- One layer of the magnetic bridge that joins the tops of two steel poles in a floor scanner's sensing head. A coil round the bridge drives an alternating field through it at 10 Hz.
- The poles are 6 mm thick and 200 mm wide at the top, with centre planes 82 mm apart. Each has three M3 threads in its top edge: one at mid-width and one 85 mm to each side.
- The whole stack of 12 layers slides through a coil former with a window of 200.6 x 6.6 mm.
- Peak flux through the stack: 0.65 mWb.
- Space along the bridge: 128 mm between the head's walls.
- Dry, closed housing, warmed by the coil.
- 480 a year.

Alternating flux drives eddy currents in solid steel, so each layer should be thin and insulated from the next. I take 0.5 mm M400-50A sheet with its factory coating: twelve make 6 mm and leave 0.6 mm of play in the 6.6 mm window.

At 200 mm wide, the stack carries 0.65 mWb / 1,200 mm2 = 0.54 T, well under saturation, and still slides through the former with 0.3 mm at each side.

The sheet is 94 mm long, 3 mm past each pole's outer face. Cut flush with the poles, it would have only 1.3 mm of steel outside the screw holes; now there are 4.3 mm. The six holes are 3.4 mm for M3.

480 plain sheets a year don't pay for a stamping die, so they are cut by laser. With no bends and no handed features, any sheet fits either way up.

CAD program (OpenSCAD, mm):

```openscad
// Lamination.

$fn = 96;

CLEAR_M3 = 3.4;
SIDES = [-1, 1];
CARRIER_L = 76;
POLE_T = 6;
BRIDGE_W = 200;
BRIDGE_L = 94;
POLE_X = CARRIER_L / 2 + POLE_T / 2;
BRIDGE_SCREW_Y = [-85, 0, 85];
LAMINATION_T = 0.5;
BRIDGE_SCREWS = [for (s = SIDES, y = BRIDGE_SCREW_Y) [s * POLE_X, y]];

module circles(points, d) {
    for (p = points)
        translate(p) circle(d = d);
}

linear_extrude(LAMINATION_T)
    difference() {
        square([BRIDGE_L, BRIDGE_W], center = true);
        circles(BRIDGE_SCREWS, CLEAR_M3);
    }
```
